A servo motor sits on an aluminium plate at the back of an aluminium housing. The housing is its heat sink, but plate and housing do not touch: the plate rests on a gearbox inside, and a gap remains. This part must carry the heat across.

- Heat: 80 W without a break.
- Gap: 2 mm, varying by a few tenths from drive to drive.
- Plate: 136 mm square, 10 mm corners.
- Housing: covers the whole plate and reaches 4 mm past it at the top, where ears make it 192 mm wide. In line with the plate's middle it has an opening 120 mm square with 25 mm corners, which must stay free.
- Temperature drop across the gap: at most 15 K.
- The plate reaches 100 °C.
- It must not push the plate off the gearbox, and must stay in place while the motor is fitted.
- 300 a year.

Since the gap varies, a hard shim would either leave air or lift the plate. A soft, filled silicone sheet follows it. It is 2.5 mm thick and gets squeezed to 2, so it still touches both faces when the gap is a few tenths wider. Silicone stands the 100 °C, and its tacky faces hold it during assembly.

The pad lies on the metal that the two parts share: a square frame, 135 mm outside, with an opening 123 mm square with 20 mm corners. Squeezed from 2.5 mm to 2, its 6 mm wide sides grow to 7.5, so they spread 0.75 mm at each edge. The outside stays 0.5 mm back from the edge, which takes up two thirds of that.

The inside stays 1.5 mm back from the housing's opening, which takes up all of it, and also the 1.4 mm that the sides spread where the gap is only 1.7 mm. Cut to the housing's own 120 mm, the sides would be 7.5 mm wide, grow to 9.4 and bulge about 0.9 mm into the opening. At the corners the frame is wider and spreads more, so there the smaller radius keeps it further back. That gives 3350 mm².

With a filler of 4 W/m K, the drop is 80 × 0.002 / (4 × 0.00335) = 11.9 K, and 13.7 K where the gap is 2.3 mm, both inside the 15 allowed. A filler of 3 W/m K would give 15.9 K and miss it. Plain silicone conducts far less still.

It is laser-cut from sheet, as 300 a year do not call for a cutting die.

The part in build123d (millimetres):

```python
"""Heat pad."""

from build123d import *

GASKET_PLAY = 0.5
HOUSING = 136
HOUSING_CORNER = 10
OPENING = 123  # the housing's is 120; the squeezed pad spreads toward it
OPENING_CORNER = 20  # the housing's is 25; the pad is wider here and spreads more
HEAT_PAD = 2.5  # soft gap filler, 4 W/m K, squeezed to 2


def opening_outline():
    with BuildSketch() as flat:
        RectangleRounded(OPENING, OPENING, OPENING_CORNER)
    return flat.face()


def back_outline(inset=0):
    with BuildSketch() as flat:
        RectangleRounded(HOUSING - 2 * inset, HOUSING - 2 * inset, HOUSING_CORNER)
    return flat.face()


with BuildPart() as pad:
    extrude(back_outline(GASKET_PLAY), HEAT_PAD)
    extrude(opening_outline(), HEAT_PAD, mode=Mode.SUBTRACT)

result = pad.part
```
